- Job: cross member at the front of a small indoor robot. It ties two side plates together, carries four floor sensors and shields them from light ahead.
- Datum: the floor, on the robot's centreline.
- Side plates: 3 mm thick, inner faces 72 mm apart, lower edges 14 mm up. Each has a notch open to the front, 3 mm deep and 12.4 mm tall, centred 48 mm up.
- Deck: underside 60 mm up, rests on this part.
- Sensors: infrared, 7 x 7 x 6 mm, at 7 and 24 mm either side of centre, undersides 3 mm up. They stick to this part's rear face by a pad 58 mm wide, from 3 to 10 mm up.
- Four thin bumper leads pass through, 47.5 mm up, within 19 mm of centre.
- Floor joints stand up to 2 mm.
- If the nose dips, this part slides on the floor under 6 N, with about 2.5 N of drag.
- 100 a year.

The sensors decide the lower edge. It must hide them from light ahead yet pass a 2 mm joint, so it runs 2.5 mm above the floor, half a millimetre below their faces.

A flat profile does every job here, so I laser cut it from 3 mm black acrylic, which needs no tooling and blocks light. The sheet must be pigmented with carbon black: some dyed black acrylic looks opaque but lets infrared through to the sensors. The body is 72 mm wide and fills the gap between the side plates. Below them it narrows to a 60 mm apron, which still backs the whole 58 mm pad. Its lower corners have a 3 mm radius, so that they don't catch on a joint when the robot turns.

A 12 mm tab on each side enters the notch from the front. The notch is open, so the tab only locates the part: gap-filling acrylic cement on the tabs, and along the body's edges to the side plates and deck, holds it and ties the frame. A window of 58 x 26 mm, from 29 to 55 mm up, passes the bumper leads; its 4 mm corners avoid cracks.

The strip under the window is the weak section. Drag of 2.5 N in the middle of its 72 mm span gives 2.5 x 72 / 4 = 45 N mm on 26.5 x 3 mm: about 1.1 MPa.

The part in FreeCAD (millimetres):

```python
"""Sensor plate, drawn flat: x runs across from the centreline, y is the height above the floor, and the rear face lies on z = 0."""

import FreeCAD as App
import Part
from FreeCAD import Vector

SHEET = 3
TAB_LEAD = 0.5
DECK_Z = 60
NOSE_R = 4
FRAME_HALF = 39
SIDE_BOTTOM = 14
TAB = 12
CROSS_TAB_Z = 48
APRON_HALF = 30
APRON_Z = 2.5
FRONT_WINDOW = (58, 26, 42)


def extrude_outline(points):
    """A closed outline on z = 0, extruded to the sheet thickness."""
    wire = Part.makePolygon([Vector(x, y, 0) for x, y in points + points[:1]])
    return Part.Face(wire).extrude(Vector(0, 0, SHEET))


def upright_edges(shape):
    return [e for e in shape.Edges if e.BoundBox.ZLength > SHEET / 2]


def tab_outline(width):
    """A tab that stands one sheet high on the x axis, with lead-in chamfers."""
    return [
        (-width / 2, 0),
        (width / 2, 0),
        (width / 2, SHEET - TAB_LEAD),
        (width / 2 - TAB_LEAD, SHEET),
        (-width / 2 + TAB_LEAD, SHEET),
        (-width / 2, SHEET - TAB_LEAD),
    ]


bottom = SIDE_BOTTOM
window = FRONT_WINDOW

tab, half = extrude_outline(tab_outline(TAB)), FRAME_HALF - SHEET

plate = extrude_outline([
    (-half, bottom),
    (-APRON_HALF, APRON_Z),
    (APRON_HALF, APRON_Z),
    (half, bottom),
    (half, DECK_Z),
    (-half, DECK_Z),
])
apron_corners = [e for e in upright_edges(plate) if abs(e.CenterOfMass.y - APRON_Z) < 0.01]
plate = plate.makeFillet(SHEET, apron_corners)

tabs = []
for side in (-1, 1):
    place = App.Placement(Vector(side * half, CROSS_TAB_Z, 0), App.Rotation(Vector(0, 0, 1), -90 * side))
    tabs.append(tab.transformed(place.toMatrix()))
plate = plate.multiFuse(tabs).removeSplitter()

opening = Part.makeBox(window[0], window[1], SHEET, Vector(-window[0] / 2, window[2] - window[1] / 2, 0))
opening = opening.makeFillet(NOSE_R, upright_edges(opening))

result = plate.cut(opening)
Part.show(result)
```
